One leaf of a spring pack that keeps a fuel cell stack pressed while its layers creep.

- Three packs a stack, six equal leaves in each: 36,000 a year.
- A pack rests with its middle on a straight ridge, 2.4 wide, across the stack.
- Two rods in sleeves, 5.6 thick, pull its ends toward the stack, 43 either side of the ridge, with 1 kN each.
- When the load is right the pack should lie flat, so that a fitter can see it.
- The stack may settle by 0.5 mm. The pull should drop by no more than 15%.
- Packs stand 104 apart along the ridge; the stack may be 104 high.
- Indoor cabinet air, up to about 60 °C.

A drop of 15% over 0.5 mm means that the ends must travel at least 3.3 mm under load. I give each leaf a camber of 4 mm at the rods, rolled in after blanking, so it lies flat at 1 kN and loses about 125 N when the stack settles.

The bending moment grows from the rods to the ridge, so the leaf is a square on its corner, widest over the ridge. The stress is then fairly even and little steel is idle. Each of six leaves takes 167 N: 6 x 167 x 43 / (92.5 x 1²) = 466 MPa in 1 mm of spring steel, as a mean over the width. A leaf so wide bends as a plate, though, and its middle bears more than its side corners: about 620 MPa when flat. Tempered spring strip yields above 1,000 MPa, so it holds.

The side corners are rounded to 16 mm, which leaves a width of 92.5 mm and 11.5 mm to the next pack. The ends are rounded to 7 mm about the rod holes. Those holes are 6.2 mm wide, so a leaf slips over the sleeves.

At 36,000 a year a compound die blanks leaf and holes from tempered strip in one stroke.

The model, in build123d:

```python
"""Spring leaf. A diamond, so that the bending stress is even from the ridge to the tips.

Drawn flat, as the rods hold it at full load; the free leaf has a camber of 4 at the rods.
"""

import math
from build123d import *

ROD_SPAN = 86
LEAF_T = 1
LEAF_TIP_R = 7
LEAF_SIDE_R = 16
LEAF_HOLE = 6.2  # it passes the rod's sleeve, so that a short stack can be drawn up
LEAF_SIDE = ROD_SPAN / math.sqrt(2) + 2 * LEAF_TIP_R


def rounded_polygon(corners):
    """A polygon from corners (x, y, radius), counter-clockwise."""
    with BuildSketch() as polygon:
        Polygon([(x, y) for x, y, _ in corners], align=None)
        for x, y, radius in corners:
            if radius:
                fillet(polygon.vertices().sort_by_distance((x, y, 0))[0], radius)
    return polygon.sketch


def leaf_corners():
    half = LEAF_SIDE / 2
    return [(half, half, LEAF_TIP_R), (-half, half, LEAF_SIDE_R), (-half, -half, LEAF_TIP_R), (half, -half, LEAF_SIDE_R)]


with BuildPart() as leaf:
    with BuildSketch():
        add(rounded_polygon(leaf_corners()), rotation=45)
        with GridLocations(0, ROD_SPAN, 1, 2):
            Circle(LEAF_HOLE / 2, mode=Mode.SUBTRACT)
    extrude(amount=LEAF_T)

result = leaf.part
```
